We need the lid of a pluggable optical module. It takes 2.5 W to the host's heat sink, which rides on its top face, z=8.5. Datum: rear tip, label face, centreline (x, y, z in mm).
- Cage: width 18.35 to y=52.4; stop tab meets a face at y=4.2, at least 10.6 wide, 1.2 deep.
- Lower housing: seam z=5.7 to y=26, z=7.2 from y=28; inside, at the seam, 17 wide to y=29.5, then 13.8; countersunk M1.6 × 6 screws at (±7, 12.4), (±6.6, 56.3).
- Cooling pads: 3 × 8 × 1.0 on the board's top, z=3.25, at (±6.7, 23.2), (±5.15, 33); squeeze 25 %.
- Optics on the board: lens 10 wide, y=20 to 28, then the inner ferrule, 7 wide, to y=32; their clip, y=19.6 to 32.4, rises to z=7.1, and the lid keeps it on.
- EMI bead: Ø0.7, along x=±7.2 from y=30, across at y=49.4; squeeze a quarter.
- Port: axis z=5.2; receptacle 7.1 high, y=58.6 to 66.8, with a flange 13.8 wide to y=59.8, set within ±0.4 along y; plug sleeve needs 12.6 × 7.8, 3.5 deep from y=71.
- Latch collar: ±8.35 inside, top z=10.9; its side edges rest at y=64.1, 3 N.
200,000 yearly.

Everything on this lid can face up or down, so it is a zinc die casting from a plain two-part mould, without slides. The two keepers over the board's end stop 0.05 short of the bead's groove; 0.1 further out, they would reach into it and leave an undercut of 0.03. The countersinks are cored and the surface is nickel plated.

Four pedestals reach down to z=4.0, which leaves 0.75 for each 1.0 pad. Draft narrows their tips to about 2.6 x 7.7. The rear screw heads sit 0.2 below the top face, clear of the heat sink.

The stop recess is 16.2 wide and 1.6 deep, over a lip 1.2 thick. The lip also has two square holes.

The receptacle's room needs a roof at z=8.85, higher than the cage allows, so the lid rises into a hump from y=53.9. The front screws sink into it. Two side lugs end at y=64.1 and stop the collar.

The bead's groove is 0.9 wide and 0.53 deep, a squeeze of 24 %. Behind it, where there is no bead, a 1.0 skirt laps inside the lower housing.

The part in CadQuery (millimetres):

```python
"""Shell."""

from math import radians, tan
import cadquery as cq

WIDTH, HEIGHT = 18.35, 8.5
STOP_Y = 4.2
RECESS_HALF, RECESS_Z = 8.1, 6.9  # takes the cage's stop tab
LIP_HOLE, LIP_HOLE_X, LIP_HOLE_Y = 1.5, 6.0, 2.3
DRAFT, EDGE_R, ROOT_R = 2.5, 0.3, 0.4
WALL_END_Y = 8.2
STEP_Y = 53.6
NOSE_Y = 71.0
HUMP_Z = 11.9
HUMP_Y = (53.9, 56.2, 62.4)  # foot, crest and front
LUG_Y, LUG_Z = 64.1, 8.9  # the latch collar rests against the lugs
NOSE_HALF, NOSE_Z, NOSE_R = 8.2, (-0.8, 10.75), 0.7
REAR_SEAM_Z, SEAM_Z, RAMP_Y = 5.7, 7.2, (26.0, 28.0)
REAR_ROOM_HALF = 8.5
BOARD_PLAY = 0.15
HEAD_D = 3.0
HEAD_H = 1.0
BOSS_D = 3.3
BOSS_XY = (7.0, 12.4)
SCREWS = [(s * x, y, boss, boss + 2.6) for x, y, boss in ((*BOSS_XY, REAR_SEAM_Z), (6.6, 56.3, SEAM_Z)) for s in (1, -1)]  # x, y, top of boss and head
AXIS_Z, FACE_Y = 5.2, 60.5
MOUTH, MOUTH_R, MOUTH_Y, BODY_ROOM_W = (13.3, 8.0), 0.3, 65.5, 12.8  # the mouth clears the standard's 12.6 x 7.8 for the sleeve
FLANGE_W = 13.8
FLANGE_Y = (-1.9, -0.7)
BODY_H = 7.1
PORT_SET = 0.4
PORT_PLAY = 0.1
BULKHEAD_Y = (47.9, 50.9)
CARD_T = 1.0
CARD_Z = 2.25
BOARD_TOP = CARD_Z + CARD_T
LEDGES = [(7.8, WALL_END_Y + 0.8), (7.8, 23.5), (6.2, 36.0), (6.2, 45.4)]  # carry the board's margins
SINK_PAD, PEDESTAL_Z = (3.0, 8.0, 1.0), 4.0
SINK_PADS = [(s * x, y) for x, y in ((6.7, 23.2), (5.15, 33.0)) for s in (1, -1)]  # beside the lens and beside the inner ferrule
GASKET_X = 7.2
GASKET_Y = (30.0, sum(BULKHEAD_Y) / 2)
GASKET_R = 1.0
GASKET_GROOVE = (0.9, 0.53)


def block(width, y0, y1, z0, z1, x=0, r=0.5, draft=DRAFT, end_r=0):
    """A rounded rectangle at z0 that narrows by its draft toward z1, where end_r rounds its edges."""
    up = z1 > z0
    plane = cq.Plane(origin=(x, (y0 + y1) / 2, z0), xDir=(1, 0, 0), normal=(0, 0, 1 if up else -1))
    part = cq.Workplane(plane).rect(width, y1 - y0).extrude(abs(z1 - z0), taper=draft)
    if r:
        part = part.edges("not #Z").fillet(r)
    if end_r:
        part = part.faces(">Z" if up else "<Z").edges().fillet(end_r)
    return part


def across(points, width):
    """A side outline (y, z), extruded across the module."""
    return cq.Workplane("YZ", origin=(-width / 2, 0, 0)).polyline(points).close().extrude(width)


def arch(offset, depth):
    """The area inside the gasket's centre line, grown by the offset, to that depth on both sides of the seam."""
    half, end = GASKET_X + offset, GASKET_Y[1] + offset
    return (
        cq.Workplane("XY", origin=(0, 0, SEAM_Z - depth))
        .polyline([(-half, GASKET_Y[0]), (half, GASKET_Y[0]), (half, end), (-half, end)])
        .close()
        .extrude(2 * depth)
        .edges("|Z and >Y")
        .fillet(GASKET_R + offset)
    )


def both(shape):
    """A shape and its twin on the other side."""
    return shape.mirror("YZ", union=True)


def lean(height):
    """How far an end face leans over its height."""
    return height * tan(radians(1))


def mouth():
    """Room for the sleeve of an MPO plug; it is widest at the seam."""
    ends = [(MOUTH[0] / 2 - abs(z - SEAM_Z) * tan(radians(DRAFT)), z) for z in (AXIS_Z - MOUTH[1] / 2, SEAM_Z, AXIS_Z + MOUTH[1] / 2)]
    return (
        cq.Workplane("XZ", origin=(0, MOUTH_Y, 0))
        .polyline(ends + [(-x, z) for x, z in ends[::-1]])
        .close()
        .extrude(-15)
        .edges("|Y")
        .filter(lambda e: abs(e.Center().z - SEAM_Z) > 1)
        .fillet(MOUTH_R)
    )


def screw_seat():
    return (
        cq.Workplane("XZ")
        .polyline([(0, -3), (0.9, -3), (0.9, 0.1 - HEAD_H), (HEAD_D / 2 + 0.1, -0.2), (HEAD_D / 2 + 0.2, 2.5), (0, 2.5)])
        .close()
        .revolve(360, (0, 0, 0), (0, 1, 0))
    )


foot, crest, front = HUMP_Y
shell = (
    across([(0, REAR_SEAM_Z), (RAMP_Y[0], REAR_SEAM_Z), (RAMP_Y[1], SEAM_Z), (front, SEAM_Z), (front, HEIGHT), (0, HEIGHT)], WIDTH)
    .edges("|Z and <Y")
    .fillet(0.4)
)

# hump, side lugs and the roof of the nose
hump = block(WIDTH, foot - 2, front, HEIGHT, HUMP_Z, r=0).intersect(
    across([(foot, HEIGHT), (front, HEIGHT), (front, HUMP_Z - 1.2), (front - 1.5, HUMP_Z), (crest, HUMP_Z)], WIDTH)
)
lugs = block(WIDTH, front - 1, LUG_Y, SEAM_Z, LUG_Z, r=0, draft=0)
nose = (
    cq.Workplane("XZ", origin=(0, front - 1, NOSE_Z[1] - 7))
    .rect(2 * NOSE_HALF, 14)
    .extrude(front - 1 - NOSE_Y)
    .edges("|Y")
    .fillet(NOSE_R)
    .intersect(across([(front - 1, SEAM_Z), (NOSE_Y, SEAM_Z), (NOSE_Y - lean(4), SEAM_Z + 4), (front - 1, SEAM_Z + 4)], WIDTH))
)
shell = shell.union(hump).union(lugs).union(nose)

# stop recess and the two square holes of the lip
shell = shell.cut(block(2 * RECESS_HALF, -1, STOP_Y, HEIGHT, RECESS_Z, r=0.4, draft=0))
shell = shell.cut(both(block(LIP_HOLE, LIP_HOLE_Y, LIP_HOLE_Y + LIP_HOLE, RECESS_Z, REAR_SEAM_Z, x=LIP_HOLE_X, r=0.2)))

# skirt inside the lower housing's walls, rear bulkhead and room over the board
shell = (
    shell.union(block(2 * REAR_ROOM_HALF - 0.3, BOSS_XY[1] + 2.2, RAMP_Y[0] - 0.5, REAR_SEAM_Z, REAR_SEAM_Z - 1))
    .cut(block(2 * REAR_ROOM_HALF - 1.8, BOSS_XY[1] + 1.9, RAMP_Y[1] + 1, REAR_SEAM_Z - 1, SEAM_Z, end_r=ROOT_R))
    .cut(block(2 * BOSS_XY[0] - BOSS_D, WALL_END_Y + 2, BOSS_XY[1] + 3, REAR_SEAM_Z, SEAM_Z, end_r=ROOT_R))
    .union(block(2 * REAR_ROOM_HALF - 0.3, WALL_END_Y + 0.2, WALL_END_Y + 1.6, REAR_SEAM_Z, BOARD_TOP + BOARD_PLAY, r=0.3))
)

# pedestals that take the engine's heat and press the board on its ledges, and keepers over the board's end
pedestals = block(WIDTH, BOSS_XY[1], STEP_Y, SEAM_Z, HEIGHT, r=0)
for x, y in SINK_PADS:
    pedestals = pedestals.union(block(SINK_PAD[0] - 0.1, y - SINK_PAD[1] / 2, y + SINK_PAD[1] / 2, SEAM_Z, PEDESTAL_Z, x=x))
roots = cq.selectors.BoxSelector(
    (-WIDTH / 2 + 0.1, BOSS_XY[1] + 1, SEAM_Z - 0.1),
    (WIDTH / 2 - 0.1, STEP_Y - 1, SEAM_Z + 0.1),
)
shell = shell.union(pedestals.edges(roots).fillet(EDGE_R))
x, y = LEDGES[-1]
shell = shell.union(both(block(1.3, y - 0.8, y + 1.2, SEAM_Z, BOARD_TOP + BOARD_PLAY, x=x - 0.15, r=0.3)))  # clear of the gasket's groove

# rooms for receptacle and plug
flange, roof = [FACE_Y + y for y in FLANGE_Y], AXIS_Z + BODY_H / 2 + PORT_PLAY
rooms = [
    block(9, foot, flange[0], SEAM_Z, SEAM_Z + 0.4),
    block(8.6, crest - 0.4, flange[1], SEAM_Z, roof),
    block(FLANGE_W + 0.5, flange[0] - PORT_SET - 0.1, flange[1] + PORT_SET + 0.1, SEAM_Z, roof, r=0.3),
    block(BODY_ROOM_W, flange[0], MOUTH_Y + 0.8, SEAM_Z, roof, end_r=ROOT_R),
    mouth(),
]
for room in rooms:
    shell = shell.cut(room)

# gasket groove and countersunk screw holes
width, depth = GASKET_GROOVE
shell = shell.cut(arch(width / 2, depth).cut(arch(-width / 2, depth)))
for x, y, _, head in SCREWS:
    shell = shell.cut(screw_seat().translate((x, y, head)))

result = shell
```
